A neon lamp behind the front of a fuse holder should be seen as a red light, through a cover that is pushed in once and stays. Taking the seat face in the holder as datum, the recess for the cover is 13 x 5 mm with tapered ends and 0.9 deep; behind it an opening 7.9 x 5 leads inwards, and cuts through two ribs that run the lamp's way, 1.9 to 3.7 either side of the middle; where they are cut, on the opening's long sides, they offer catching edges 5.0 behind the seat. The lamp is 4 mm thick and crosses the opening's short way, its nearest side 4.7 behind the seat, so nothing may stand in the middle 4 mm. It sees only a fingertip's push and cabinet warmth. A year's supply is 100,000.

Clear red, flame-retardant polycarbonate does the colouring and is tough enough to snap, so one moulding serves as lens and fastener. The lens is 12.7 x 4.7 and 1.1 thick, 0.15 smaller all round than its recess, and stands 0.2 proud with a rounded edge.

Four legs hold it. They stand between 2.0 and 3.7 from the middle, so they straddle the lamp and leave its light free. Each is 1.05 thick, and its barb catches about 0.4 behind a rib, 5.05 from the seat. Going in, a leg strains 1.5 x 1.05 x 0.4 / 5² = 2.5 %, which polycarbonate takes once. The barbs' flat faces hold against pulling, and their sloped tips lead in. With the parting stepped up to the barbs, the tool needs no slides.

The model, in OpenSCAD:

```openscad
// Window. A lens on four legs, which straddle the lamp.

$fn = 96;
eps = 0.05;

DRAFT = 0.6;
WINDOW = [13, 5];
WINDOW_T = 1.1;
// the window's snap legs, which catch on the two ribs behind the seat
LEG_X = [2, 3.7];
LEG_T = 1.05;
LEG_L = 5.05;
LEG_LEAN = 0.06;
BARB = [0.5, 0.9];
LEG_U = WINDOW[1] / 2 - 0.15;

CORNER_R = 1.2;
EDGE_R = 0.4;

module four_ways() {
    for (i = [0, 1], j = [0, 1])
        mirror([i, 0, 0]) mirror([0, j, 0]) children();
}

// One round corner of the lens, with its lower edge filleted.
module lens_corner() {
    rotate_extrude()
        hull() {
            translate([0, -WINDOW_T]) square([CORNER_R - EDGE_R, WINDOW_T]);
            translate([0, EDGE_R - WINDOW_T]) square([CORNER_R, WINDOW_T - EDGE_R]);
            translate([CORNER_R - EDGE_R, EDGE_R - WINDOW_T]) circle(EDGE_R);
        }
}

module lens() {
    grow = LEG_U - WINDOW[1] / 2;
    x = WINDOW[0] / 2 + grow;
    u = WINDOW[1] / 2 + grow;
    slope = atan((u - 0.9) / 2.2);
    hull()
        four_ways() {
            translate([x - 2.2 - CORNER_R * tan(slope / 2), u - CORNER_R, 0])
                lens_corner();
            translate([x - CORNER_R, 0.9 - CORNER_R * tan((90 - slope) / 2), 0])
                lens_corner();
        }
}

u = LEG_U;
out = LEG_U + BARB[0];
top = LEG_L + BARB[1];
// The foot sinks into the lens by eps.
leg = [
    [u - LEG_T - 0.3, -eps], [u - eps, -eps], [u, 0],
    [u + LEG_LEAN, LEG_L], [out, LEG_L], [out, LEG_L + 0.1],
    [u + 2 * LEG_LEAN, top], [u - LEG_T + LEG_LEAN, top],
    [u - LEG_T, 0.3], [u - LEG_T - 0.3, 0]
];

// A leg narrows by the draft towards its top.
module snap_leg() {
    low = -2 * eps;
    high = top + 1;
    t = tan(DRAFT);
    intersection() {
        rotate([90, 0, 90])
            linear_extrude(LEG_X[1] + 1) polygon(leg);
        rotate([90, 0, 0])
            linear_extrude(4 * out, center = true)
                polygon([
                    [LEG_X[0] + low * t, low], [LEG_X[1] - low * t, low],
                    [LEG_X[1] - high * t, high], [LEG_X[0] + high * t, high]
                ]);
    }
}

union() {
    lens();
    four_ways() snap_leg();
}
```
